A metal beam carries pipettes and needs a clean, smooth skin. The beam is an oval 48 wide and 31 high, flat at top and bottom, with end radii of 14.5. The skin is 200 mm long and slides on from one end.

Positions are from that end. From below, M3 screws with 5.7 mm heads seat on the beam at 17, 34, 166 and 183, and 3 mm spring pins enter it at 7, 44, 156 and 193. On the front, at mid-height, M3 screws at 28.2, 35.8, 164.2 and 171.8 hold two saddles. The saddles' hollow is 35 high and reaches 26 forward of the beam's middle, and they should sit firmly on the skin.

The saddles' load goes into the beam. Expect ethanol wipes and daily handling. 400 a year.

The section is the same over the whole length, so it is extruded ABS, sawn to 200 mm and drilled in a jig.

Beam and saddles leave 2 mm between them. I use a 1.8 mm wall and 0.2 mm of clearance, enough to slide on, and the outside then fills the saddle's hollow at 35 mm.

The back stays open over 22 mm of height. That lets the profile give a little as it goes on, and since the beam is 31 high, the skin cannot come off sideways.

The holes below are 6.2 mm for the screws, so their heads pass through and clamp the metal, not the plastic. Those for the pins are 4.5 mm. The front holes are 3.4 mm: the saddle's screws pass through into the beam and hold the skin endways, so it needs no fastening of its own.

CAD program (build123d, mm):

```python
"""Inner cover. It runs along x from 30 to 230, so x is 30 more than a position from the skin's end. y points to the front and z up."""

import math
from build123d import *

RACK_INNER = 260
CLEAR = {2: 2.4, 2.5: 2.9, 3: 3.4, 4: 4.5, 5: 5.5, 6: 6.6}
BEAM = (48, 31)
BEAM_START = 30
COVER_T = 1.8
COVER_GAP = 0.2
COVER_OPEN = 22
STATIONS_INNER = (62, 198)
INNER_END = RACK_INNER - BEAM_START
BEAM_HOLLOW = 26.2
SHANK_SCREWS = (47, 64)
SHANK_PINS = (37, 74)
STATION_SCREWS = (-3.8, 3.8)
CUT = Mode.SUBTRACT
X, Y, Z = Vector(1, 0, 0), Vector(0, 1, 0), Vector(0, 0, 1)


def rod(point, way, d, length, taper=0):
    """A round bar from a point; it narrows by the taper, in degrees a side."""
    plane, end = Plane(origin=point, z_dir=way), d / 2 - length * math.tan(math.radians(taper))
    return Solid.make_cone(d / 2, end, length, plane) if taper else Solid.make_cylinder(d / 2, length, plane)


def outline(corners, inset=0, least=4):
    """A closed line of straights and arcs round counter-clockwise corners (x, y, radius), set in all round."""
    points, bends = [Vector(x, y) for x, y, _ in corners], []
    for k, (_, _, radius) in enumerate(corners):
        a, b = (points[k] - points[k - 1]).normalized(), (points[(k + 1) % len(points)] - points[k]).normalized()
        turn = math.atan2(a.cross(b).Z, a.dot(b))
        inward = Z.cross(a + b).normalized()
        tip = points[k] + inward * (inset / math.cos(turn / 2))
        r = max(radius - math.copysign(1, turn) * inset, min(radius, least)) if radius else 0
        reach = r * math.tan(abs(turn) / 2)
        bends.append((tip - a * reach, tip + inward * math.copysign(r / math.cos(turn / 2) - r, turn), tip + b * reach))
    edges = []
    for (start, middle, end), after in zip(bends, bends[1:] + bends[:1]):
        if (end - start).length > 1e-6:
            edges.append(Edge.make_three_point_arc(start, middle, end))
        if (after[0] - end).length > 1e-6:
            edges.append(Edge.make_line(end, after[0]))
    return Wire(edges)


def oblong(x0, x1, y0, y1, radius=0):
    return [(x0, y0, radius), (x1, y0, radius), (x1, y1, radius), (x0, y1, radius)]


def beam_section(grow):
    """The beam's oval, across x: flat at top and bottom."""
    wide, high = BEAM[0] / 2 + grow, BEAM[1] / 2 + grow
    return oblong(-wide, wide, -high, high, high - 1)


def rack_cover_section():
    with BuildSketch() as section:
        add(Face(outline(beam_section(COVER_GAP + COVER_T))))
        add(Face(outline(beam_section(COVER_GAP))), mode=CUT)
        with Locations((-BEAM[0] / 2, 0)):
            Rectangle(BEAM[0] / 2, COVER_OPEN, mode=CUT)
    return section.face()


COVER_HOLES = (6.2, CLEAR[4], CLEAR[3])
section = rack_cover_section()
end = INNER_END
hinges = (0, RACK_INNER)
stations = STATIONS_INNER
sizes = COVER_HOLES

screw, pin, side = sizes
with BuildPart() as bar:
    add(Solid.extrude(Plane.YZ.offset(BEAM_START) * section, X * (end - BEAM_START)))
    for d, spots in ((screw, SHANK_SCREWS), (pin, SHANK_PINS)):
        add([rod((abs(hinge - x), 0, 0), -Z, d, BEAM[1]) for hinge in hinges for x in spots], mode=CUT)
    add([rod((x + k, BEAM_HOLLOW / 2 + 5, 0), Y, side, BEAM[1]) for x in stations for k in STATION_SCREWS], mode=CUT)

result = bar.part
```
